Line crews connect bare jumpers of 5 to 11 mm, one or two at a time, to each of a fuse cutout's two terminals, and this is the fixed half of the clamp that grips them. It sits on a flat copper strip, 28 mm wide, and is held by an M8 bolt through its middle; a loose keeper, 34 mm wide with grooves that mirror this part's, is drawn down on it by the same bolt, and has on each side one lug, 8 mm long and 4.5 mm thick, whose inner face is 18.25 mm from the bolt's axis and which reaches to 1 mm above the strip. Each terminal carries 100 A and a 50 N pull from the jumpers, in salt and rain, and 60,000 bodies are needed a year.

Two grooves, one on each side of the bolt, share the range of jumpers: 4 mm radius for 5 to 8 mm, and 5.5 mm radius for 8 to 11 mm. With the keeper's they are 4.5 and 7.5 mm deep, less than the thinnest jumper in each, so the keeper bites before the faces meet. The price is that two jumpers of the same size are not both held, nor are extremes such as 5 with 11 mm.

Brass is sand cast, as open grooves and drafted sides need no core, and then tinned against the salt. The back is milled flat to bear on the strip, and the bolt hole is drilled to 9 mm.

The body is 7 mm thick, with 3.25 mm left under the deeper groove. Two lugs on each side rise 4.5 mm higher and stand 10 mm apart. The keeper's 8 mm lug drops between them, so it cannot turn with the nut. The grip under 50 N is to be tested.

The part in OpenSCAD (millimetres):

```openscad
// Connector body.

$fn = 96;

CAST_DRAFT = 1.5;
STOCK = 1.5;
BOLT_HOLE = 9;
CLAMP_L = 26;
CLAMP_W = 34;
CLAMP_T = 7;
LUG_L = 8;
LUG_T = 4.5;
LUG_H = 11.5;
LUG_PLAY = 1.25;
GROOVES = [[-9, 4, 2.25], [9.7, 5.5, 3.75]];  // place, radius, depth: conductors of 5 to 8 and 8 to 11

LUG_R = 1.2;
SEAT_R = 0.7;
eps = 0.01;

// how far the draft has drawn the walls in at height z; it starts STOCK below the base
function inset(z) = (z + STOCK) * tan(CAST_DRAFT);

// extrudes a YZ profile along x, centred
module along_x(length) {
    rotate([90, 0, 90])
        linear_extrude(length, center = true)
            children();
}

module lug() {
    u = LUG_L / 2 - LUG_R;
    v = CLAMP_W / 2 + LUG_PLAY + LUG_T - LUG_R;
    hull()
        for (x = [-u, u], y = [-v, v])
            translate([x, y, 0])
                cylinder(h = LUG_H, r1 = LUG_R - inset(0), r2 = LUG_R - inset(LUG_H));
}

// drafted round in the inner corners between the clamp and its lugs
module corner_webs() {
    web = 1;
    x = CLAMP_L / 2 - LUG_L;
    y = CLAMP_W / 2;
    for (sx = [-1, 1], sy = [-1, 1])
        difference() {
            translate([sx * (x + web / 2), sy * (y - web / 2), LUG_H / 2])
                cube([web, web, LUG_H], center = true);
            translate([sx * x, sy * y, -eps])
                cylinder(h = LUG_H + 2 * eps, r1 = inset(-eps), r2 = inset(LUG_H + eps));
        }
}

module drafted_body() {
    low = CLAMP_W / 2 - inset(0);
    high = CLAMP_W / 2 - inset(LUG_H);
    along_x(CLAMP_L - LUG_L)
        polygon([[-low, 0], [low, 0], [high, LUG_H], [-high, LUG_H]]);
    for (side = [-1, 1])
        translate([side * (CLAMP_L - LUG_L) / 2, 0, 0])
            lug();
    corner_webs();
}

// room between the lugs, its walls carried on above them
module seat() {
    y = CLAMP_W / 2 + LUG_PLAY;
    top = 2 * LUG_H - CLAMP_T;
    along_x(2 * CLAMP_L)
        offset(r = SEAT_R) offset(delta = -SEAT_R)
            polygon([[-y, CLAMP_T], [y, CLAMP_T], [y + 0.4, top], [-y - 0.4, top]]);
}

module grooves() {
    for (g = GROOVES)
        along_x(2 * CLAMP_L)
            translate([g[0], CLAMP_T + g[1] - g[2]])
                circle(r = g[1]);
}

module connector_casting() {
    difference() {
        drafted_body();
        seat();
        grooves();
    }
}

difference() {
    connector_casting();
    translate([0, 0, -eps])
        cylinder(h = LUG_H + 2 * eps, d = BOLT_HOLE);
}
```
